Oil at up to 24 bar drives this piston forward to release the tool in a milling spindle; air at 6 bar sends it back. It must last 500,000 strokes of 7 mm, and oil must not reach the air side.

Positions are from the forward stop, a flat face across the cylinder. The rear stop is 95 mm behind it, a ring from 60 to 80 mm across. The bore between them is 80 mm, with a 2.5 mm vent through its underside 41 mm behind the datum. Return air enters through the forward stop's face, 32 mm above the axis.

A 30 mm guide bore with a seal runs 30 mm forward from the datum. Through it you push an M12 x 1.25 bolt, whose jam nut is tightened from the front, so the piston must not turn. An 8.3 mm hole, 16 mm deep, lies in the datum face 27 mm below the axis.

If oil is lost, a 60 mm ram can come 5 mm past the rear stop. We need 300 a year.

Oil gives 2.4 x 5,027 = 12 kN, and the rod passes it on. Around its M12 thread the 29.94 mm rod still has 591 mm², so it sees about 20 MPa. C45 is ample; hard chrome gives the sliding faces their wear life.

The stops are 95 mm apart and the stroke is 7, which leaves 88 mm for the piston. That length separates two O-rings, one for air and one for oil. Between them runs an 11 mm wide groove that stays over the 2.5 mm vent throughout the stroke, so a leak from either side drips out. A guide ring beside the oil seal carries the rear end, and the rod's bore carries the front.

A 40 mm hub, 2 mm high, meets the forward stop and leaves a gap where return air can spread over the face. A pin pressed in 27 mm below the axis prevents turning. The recess in the rear, 61 mm across and 6 mm deep, takes the ram if oil is lost.

The part in OpenSCAD (millimetres):

```openscad
// Output piston. z = 0 is the rod's front end, z runs to the rear and y up.
// With the piston on its rear stop, z = 32 lies at the forward stop's face.

$fn = 96;
eps = 0.01;

STROKE = 5;
GAP = 2;
X_CASE = 230;
CASE_T = 84;
X_PLATE = X_CASE + CASE_T;
BRACKET_L = 89;
SPIGOT = 8;
OIL_L = 117;
OIL_BORE = 80;
RAM_D = 60;
ROD_D = 30;
GLAND_L = 14;
RECESS = 73;
PUSH = GAP + STROKE;
HUB = 2;
MOVING = [3.5, 2.95, 4.7];
GUIDE = [1.5, 5.6];
X_OIL = X_PLATE + BRACKET_L;
X_MID = X_OIL + OIL_L;
X_ROD = X_PLATE + RECESS - 2;
X_PISTON = X_OIL + GLAND_L + PUSH + HUB;

PIN_Y = -27;
PIN_D = 8;
PIN_IN = 12;
Z_PISTON = X_PISTON - X_ROD;
PISTON_L = X_MID - SPIGOT - X_ROD;
VENT_Z = 32;
FINE = 1.25;

rod_r = ROD_D / 2 - 0.03;
piston_r = OIL_BORE / 2 - 0.1;
rod_chamfer = 1.5;
piston_chamfer = 0.5;

// grooves: [root diameter, z, width]
function seal_groove(d, z, seal) = [d - 2 * seal[1], z, seal[2]];

PISTON_SEALS = [for (z = [Z_PISTON + 5, PISTON_L - 9]) seal_groove(OIL_BORE, z, MOVING)];
PISTON_GUIDE = [OIL_BORE - 2 * GUIDE[0], PISTON_L - 19, GUIDE[1]];
PISTON_VENT = [OIL_BORE - 3, Z_PISTON + VENT_Z - 2, PUSH + 4];

module output_piston() {
    rotate_extrude()
        difference() {
            polygon([
                [0, 0],
                [rod_r - rod_chamfer, 0],
                [rod_r, rod_chamfer],
                [rod_r, Z_PISTON - HUB],
                [20, Z_PISTON - HUB],
                [20, Z_PISTON],
                [piston_r - piston_chamfer, Z_PISTON],
                [piston_r, Z_PISTON + piston_chamfer],
                [piston_r, PISTON_L - piston_chamfer],
                [piston_r - piston_chamfer, PISTON_L],
                [0, PISTON_L]
            ]);
            for (g = concat(PISTON_SEALS, [PISTON_GUIDE, PISTON_VENT]))
                translate([g[0] / 2, g[1]])
                    square([10, g[2]]);
        }
}

// A hole from z = 0 upwards, open at the bottom.
module drill(d, depth) {
    translate([0, 0, -eps])
        cylinder(d = d, h = depth + eps);
}

// A threaded hole, drilled on to the core depth.
module tapped(d, depth, pitch) {
    drill(d, depth);
    drill(round((d - pitch + 0.01) * 10) / 10, depth + 2.5 * pitch);
}

difference() {
    output_piston();

    // rod thread
    tapped(12, 22, FINE);

    // ram recess
    translate([0, 0, PISTON_L - 6])
        cylinder(d = RAM_D + 1, h = 6 + eps);

    // pin hole
    translate([0, PIN_Y, Z_PISTON])
        drill(PIN_D - 0.02, PIN_IN + 1);
}
```
